- Upper half of a robot cleaner's hollow bin lid. Filtered air enters through a floor plate below and leaves at the front.
- Datum: z = 0 on the floor plate's top, y rearward from the lid's front edge, x from its middle.
- Outline: 208 mm wide, rear arc of 152 mm radius about y −68, rear notch from x ±26 at y 58.3 widening to ±43 at y 92.
- Ceiling above: z 13.9.
- Duct mouth at the front: x −10 to 60, z 2 to 11, with a gasket round it. Below the mouth the plate has a sill, 70.9 mm long and 1.8 mm thick, that rises to z 2 in line with the lid's front wall and takes the gasket.
- Hinge pins: 3 mm, at y −0.5, z 4, reaching in to x ±101.7; the bin's lugs begin at x ±105.3. It must open past 180 degrees.
- Filter clips rise through slots in the plate, x ±70.6 to 73, y 22.8 to 34.2; barbs reach x ±73.5, z 2.7. No air may leak.
- Suction 800 Pa inside. 50,000 a year.

The lid is a duct as well as a cover, so I make it a shallow box, open below, that is welded to the floor plate. Clear ABS lets the owner see dust that has passed the filter, and it welds well.

It is 13.5 mm high, 0.4 mm under the ceiling, with walls and top of 1.8 mm. 800 Pa over some 13,300 mm² is about 11 N, pressing the top in. A post of 3.2 mm diameter in the middle props it on the plate, and the melt is fed through it.

The outlet is a slot in the front wall, up to z 11. It is 70 mm wide at the top and flares by 3 degrees a side to 71.2 mm at the foot, where the plate's 70.9 mm sill enters and fills it. It is open at the bottom, so it needs no slide. Round each clip's slot a 1.5 mm wall runs up to the roof and shuts it off from the clean air.

Two knuckles, 4 mm thick, stand at x ±101 to 105 with 3.2 mm holes. They reach 4.5 mm past the front edge, so the lid can swing right over. Two side pins in the mould form the holes.

The part in CadQuery (millimetres):

```python
"""Bin lid. With its floor it is a shut box for the clean air. Opened, it swings right over until its front lies against the bin's. Drawn in its place in the cleaner: the floor plate's top is at z = 59.5, the lid's front edge at y = 68."""

import math
import cadquery as cq

THIN = 1.5
WALL = 2.0
DRAFT, DEEP_DRAFT, SHUT_DRAFT = 1.0, 0.6, 3  # the last on edges where one half of the mould shuts on the other
GAP = 0.3
SLIP = 0.1
SQUEEZED = 1.4
BODY_R = 152
SPLIT_Z = 54
PORT_W = 70
PORT_H = 9
DUCT_X = 25
DUCT_Z = 60
BIN_X, BIN_Y, BIN_EAR_X, RAIL_Z = 104, 68, 110, SPLIT_Z
RIM_Z = RAIL_Z + WALL
TRAY_Z, LID_Z, LID_TOP = RIM_Z + SQUEEZED, RIM_Z + 3.5, 73
NOTCH = [(-26, 126.3), (26, 126.3), (43, 160), (-43, 160)]
HINGE_Y = 67.5
HINGE_Z = 63.5
HINGE_D = 3
HINGE_R = 4
KNUCKLE_X = 101
KNUCKLE_T = 4
FILTER_W = 140
FILTER_T = 10
FILTER_Y = 96.5
MESH_T = 0.5
FILTER_SEAT = TRAY_Z - SQUEEZED - FILTER_T - MESH_T
CLIP_X, CLIP_W, CLIP_BARB = FILTER_W / 2 + 2.9, 12, 0.6  # the filter frame's clips


def polar(r, angle, about=(0, 0)):
    return about[0] + r * math.cos(math.radians(angle)), about[1] + r * math.sin(math.radians(angle))


def lean(height, draft=DRAFT):
    return height * math.tan(math.radians(draft))


def block(x0, x1, y0, y1, z0, z1, draft=DRAFT):
    """A rectangle drawn from z0 to z1, narrowing on its way by the draft."""
    return (
        cq.Workplane("XY", origin=((x0 + x1) / 2, (y0 + y1) / 2, z0))
        .rect(x1 - x0, y1 - y0)
        .extrude(z1 - z0, taper=draft)
    )


def twins(solid):
    return solid.mirror("YZ", union=True)


def rim(t, top):
    """The lid's outline, t inside its edge, drawn from LID_Z up to top."""
    height = top - LID_Z
    x, y0, y1 = BIN_X - t, BIN_Y + t, 160
    plan = cq.Sketch().rect(2 * x, y1 - y0).vertices().fillet(3 - t / 2).reset()
    front = cq.Workplane("XY", origin=(0, (y0 + y1) / 2, LID_Z)).placeSketch(plan).extrude(height, taper=DRAFT)
    # the notch widens upwards
    notch = (
        cq.Workplane("XY", origin=(0, 0, top))
        .polyline(NOTCH)
        .close()
        .offset2D(t + lean(height), "intersection")
        .extrude(-height, taper=DRAFT)
    )
    return (
        cq.Workplane("XY", origin=(0, 0, LID_Z))
        .circle(BODY_R - t)
        .extrude(height, taper=DRAFT)
        .intersect(front)
        .cut(notch)
    )


def lid_outlet():
    top, foot = DUCT_Z + THIN + PORT_H, LID_Z - 1
    flare = lean(top - foot, SHUT_DRAFT)
    return block(
        DUCT_X - PORT_W / 2 - flare, DUCT_X + PORT_W / 2 + flare, BIN_Y - flare, BIN_Y + 3 + flare, foot, top, SHUT_DRAFT
    )


def clip_slot(t, z0, z1):
    half = CLIP_W / 2 - lean(TRAY_Z - FILTER_SEAT, SHUT_DRAFT) + GAP + t
    return block(
        CLIP_X - THIN - CLIP_BARB - 0.2 - t, CLIP_X + SLIP + t, FILTER_Y - half, FILTER_Y + half, z0, z1, DEEP_DRAFT
    )


def knuckle_roots(top):
    t = lean(top - LID_Z)
    return twins(block(KNUCKLE_X - 1.5 - t, BIN_X, BIN_Y, HINGE_Y + HINGE_R + t, top, LID_Z))


# a round-topped knuckle that flares down to the lid's edge, with a web behind it
a, b = polar(HINGE_R, 2 * DRAFT, (HINGE_Y, HINGE_Z)), polar(HINGE_R, 180 - 2 * DRAFT, (HINGE_Y, HINGE_Z))
flare = lean(a[1] - LID_Z, 2 * DRAFT)
web = (
    cq.Workplane("YZ")
    .polyline([(HINGE_Y, LID_Z), (HINGE_Y + 14, LID_Z), (HINGE_Y + 13.8, HINGE_Z), (HINGE_Y, HINGE_Z + HINGE_R - 0.5)])
    .close()
    .extrude(120)
)
knuckle = (
    cq.Workplane("YZ")
    .moveTo(*a)
    .threePointArc((HINGE_Y, HINGE_Z + HINGE_R), b)
    .lineTo(b[0] - flare, LID_Z)
    .lineTo(a[0] + flare, LID_Z)
    .close()
    .extrude(120)
    .union(web)
    .intersect(block(KNUCKLE_X, KNUCKLE_X + KNUCKLE_T, 60, 90, LID_Z, 70, DEEP_DRAFT))
)

lid = rim(0, LID_TOP).union(twins(knuckle))
lid = lid.cut(rim(1.8, LID_TOP - 1.8).cut(knuckle_roots(LID_TOP - 1.8)))

# shut the clips' slots off from the clean air
slot_wall = clip_slot(2.6, LID_TOP - 1, LID_Z).cut(
    clip_slot(1.1 + lean(LID_TOP - 1 - LID_Z, DEEP_DRAFT), LID_Z, LID_TOP - 1)
)
lid = lid.union(twins(slot_wall))

# backs the floor against the suction
post = cq.Workplane("XY", origin=(0, FILTER_Y, LID_TOP - 1)).circle(1.6).extrude(LID_Z - LID_TOP + 1, taper=DEEP_DRAFT)
lid = lid.union(post)

hinge_hole = (
    cq.Workplane("YZ", origin=(KNUCKLE_X - 0.5, HINGE_Y, HINGE_Z))
    .circle(HINGE_D / 2 + SLIP)
    .extrude(BIN_EAR_X - KNUCKLE_X + 0.5)
)
lid = lid.cut(lid_outlet()).cut(twins(hinge_hole))

result = lid
```
